An underwater vehicle steers with this part, which turns 25 degrees each way on a shaft that stands square to the hull. Heights run from the hull's axis. The shaft is 16.8 mm thick up to 145 mm, then narrows to a 14 mm tang that ends at 200 mm. The tang has M4 cross threads at 166, 177 and 188 mm, square to the fin's chord.

At the shaft the hull's surface is 113 mm from the axis, and it falls away aft on a 1540 mm radius. That curve starts 385 mm ahead of the shaft, where the hull's surface runs parallel to the axis at 162 mm. The tip may reach 370 mm. Side force is up to 70 N, and the drive can give 8 N m, so the water's own torque should stay well below that. A broken one is changed on deck with a hexagon key. Thirty-six are needed a year, for sea water.

To keep the steering torque low, the shaft must lie near the quarter chord, where the water's force acts. The fin tapers from about 156 mm chord at the root to about 112 mm near the tip, at 327 mm. The quarter chord runs from 14 mm ahead of the shaft to 18 mm behind it, so 70 N gives at most about 1.3 N m.

The section is a symmetric foil, about 23 mm thick at the root. That leaves some 2.5 mm of material round the shaft's hole. The root follows the hull's curve with a 2 mm gap, and the tip ends at 335 mm.

PA12 is sintered without tooling and stands sea water. Three M4 countersunk screws go through fin and tang. At 8 N m each bears on the nylon with about 14 MPa. The screw holes are drilled and countersunk after printing, so the heads sit flush.

The model, in FreeCAD:

```python
"""Fin."""

import FreeCAD as App
import Part
from FreeCAD import Vector
from math import cos, pi, sqrt

HULL_R = 162
OGIVE_Y, OGIVE_R = 3400, 1540
FIN_Y = 3785
FIN_ROWS = ((70, 62, 166, 25), (327, 10, 112, 14), (335, 2, 102, 7))  # height, leading edge, chord, thickness
FIN_GAP = 2
FIN_SCREWS, FIN_SCREW_SEAT, FIN_SCREW_HOLE = (166, 177, 188), 10.1, 4.1  # three M4 through the tang: a fin is changed with a hexagon key
TANG_D = 14
STOCK_NECK_D = 16.8
TANG_Z = 145
STOCK_TOP = 200
SUNK_HEAD = 2.24


def foil(z, nose, chord, thick):
    """Symmetric NACA section with its leading edge at x = nose and a trailing edge 1.2 thick."""
    half = lambda s: 5 * thick * (0.2969 * sqrt(s) - 0.126 * s - 0.3516 * s**2 + 0.2843 * s**3 - 0.1036 * s**4) + 0.6 * s
    side = [(nose - chord * s, half(s)) for s in ((1 - cos(pi * k / 8)) / 2 for k in range(9))]
    points = [Vector(x, y, z) for x, y in side[::-1]] + [Vector(x, -y, z) for x, y in side[1:]]
    curve = Part.BSplineCurve()
    curve.interpolate(points)
    return Part.Wire([curve.toShape(), Part.makeLine(points[-1], points[0])])


def screw_hole(z, d, depth, sink):
    """The room that the drill and the countersink take out, from the +y side."""
    sink_depth = (sink - d) / 2
    cone = Part.makeCone(sink / 2 + 3, d / 2, sink_depth + 3, Vector(0, FIN_SCREW_SEAT + 3, z), Vector(0, -1, 0))
    drill = Part.makeCylinder(d / 2, depth - sink_depth, Vector(0, FIN_SCREW_SEAT - sink_depth, z), Vector(0, -1, 0))
    return cone.fuse(drill)


fin = Part.makeLoft([foil(*row) for row in FIN_ROWS], True, True)

tail = Part.makeCylinder(OGIVE_R + FIN_GAP, 40, Vector(FIN_Y - OGIVE_Y, -20, HULL_R - OGIVE_R), Vector(0, 1, 0))
fin = fin.cut(tail)  # the root follows the tail

neck_r = STOCK_NECK_D / 2 + 0.15
tang_r = TANG_D / 2 + 0.15
neck = Part.makeCylinder(neck_r, TANG_Z + 1)
shoulder = Part.makeCone(neck_r, tang_r, 4, Vector(0, 0, TANG_Z + 1))
tang = Part.makeCylinder(tang_r, STOCK_TOP + 1 - (TANG_Z + 5), Vector(0, 0, TANG_Z + 5))
fin = fin.cut(neck.multiFuse([shoulder, tang]))

for z in FIN_SCREWS:
    fin = fin.cut(screw_hole(z, FIN_SCREW_HOLE, 23, SUNK_HEAD * 4))

result = fin
Part.show(result)
```
